This is the right side of a hood that is lowered over the frame of a wafer machine. y runs back from the hood's front, z up from its lower edge.
- Hood: 550 deep, 645 high. The front is upright to z 495, then leans back by 25° to the top.
- Front, fascia, top and back are polypropylene sheets 10 thick. They end at this wall, and the joints must be closed and wipeable.
- The wall may take up 10 of the width. The frame passes inside with 3 to spare, so nothing may stand inward.
- Two bays on the frame, each 160 × 200, must stay reachable: middles at y 215 and 411, z 163.
- The rear bay has a door of 158 × 198, 0.25 kg. Its two hinges have M4 holes at y 506, z 93, 121, 205 and 233, in leaves 5 thick.
- Traces of dilute acid and ammonia; wiped with alcohol and water.
- 40 a year.

Closed joints to polypropylene sheets call for welding, so this wall is polypropylene too, routed from 10 mm sheet. PP also stands the acid traces and the wiping.

On the inside, a rebate 2 deep and 10 wide follows the front, the fascia, the top and the back. The four sheets lie in it and find their places before they are welded; 8 of the wall remains outside them.

Both bay openings are cut to the bays' own 160 × 200, which leaves the door a gap of 1 all round. Between the openings stand 36 of sheet, and 59 behind the rear one, where the hinges sit.

The hinge screws hold in M4 threads cut right through the sheet. That is enough for this door: its 2.5 N, 80 from the hinges, pull with 2.5 × 80 / 112 = 1.8 N at the upper one. The brow between fascia and top is rounded to 6.

CAD program (CadQuery, mm):

```python
"""Right wall, laid flat: x is the hood's y, y is the hood's z, and the outer face lies at z = 0."""

import math
import cadquery as cq


def cos(degrees):
    return math.cos(math.radians(degrees))


def tan(degrees):
    return math.tan(math.radians(degrees))


def row(count, pitch, middle=0):
    return [middle + (k - (count - 1) / 2) * pitch for k in range(count)]


DEPTH = 550
HEIGHT = 645
WALL = 10
SKIRT_Z = 15  # gap over the floor
REBATE = 2
CORNER_R = 2.5  # corners of routed openings
FASCIA_H, FASCIA_LEAN, BROW_R = 150, 25, 6
FASCIA_RUN = FASCIA_H * tan(FASCIA_LEAN)
TOP_FRONT_Y = WALL / cos(FASCIA_LEAN) + (FASCIA_H - WALL) * tan(FASCIA_LEAN)
BAY_W, BAY_H, BAY_Z = 160, 200, SKIRT_Z + 163
INLET_BAY_Y, BREAKER_BAY_Y = 215, 411
BAY_YS = (INLET_BAY_Y, BREAKER_BAY_Y)
HINGE_HOLE_X = 15
HINGE_HOLE_YS = row(2, 28)
HINGE_POINTS = [(BAY_W / 2, y) for y in row(2, 112)]
HINGE_BOLT_D = 4

knee = HEIGHT - FASCIA_H
bay_middle = BAY_Z - SKIRT_Z

# Inside down; front, fascia, top and back lie in its rebate.
outline = (
    cq.Workplane("XY")
    .polyline([(0, 0), (DEPTH, 0), (DEPTH, HEIGHT), (FASCIA_RUN, HEIGHT), (0, knee)])
    .close()
    .extrude(-(WALL - REBATE))
    .edges("|Z")
    .edges(cq.selectors.NearestToPointSelector((FASCIA_RUN, HEIGHT, -(WALL - REBATE) / 2)))
    .fillet(BROW_R)
)
inside = (
    cq.Workplane("XY", origin=(0, 0, -WALL))
    .polyline([
        (WALL, 0),
        (DEPTH - WALL, 0),
        (DEPTH - WALL, HEIGHT - WALL),
        (TOP_FRONT_Y, HEIGHT - WALL),
        (WALL, knee - WALL * tan(FASCIA_LEAN / 2)),
    ])
    .close()
    .extrude(REBATE)
)

bays = (
    cq.Workplane("XY")
    .pushPoints([(y, bay_middle) for y in BAY_YS])
    .rect(BAY_W, BAY_H)
    .extrude(-WALL)
    .edges("|Z")
    .fillet(CORNER_R)
)
hinge_holes = (
    cq.Workplane("XY")
    .pushPoints([
        (BREAKER_BAY_Y + px + HINGE_HOLE_X, bay_middle + py + y)
        for px, py in HINGE_POINTS
        for y in HINGE_HOLE_YS
    ])
    .circle(HINGE_BOLT_D / 2)
    .extrude(-WALL)
)

result = outline.union(inside).cut(bays).cut(hinge_holes)
```
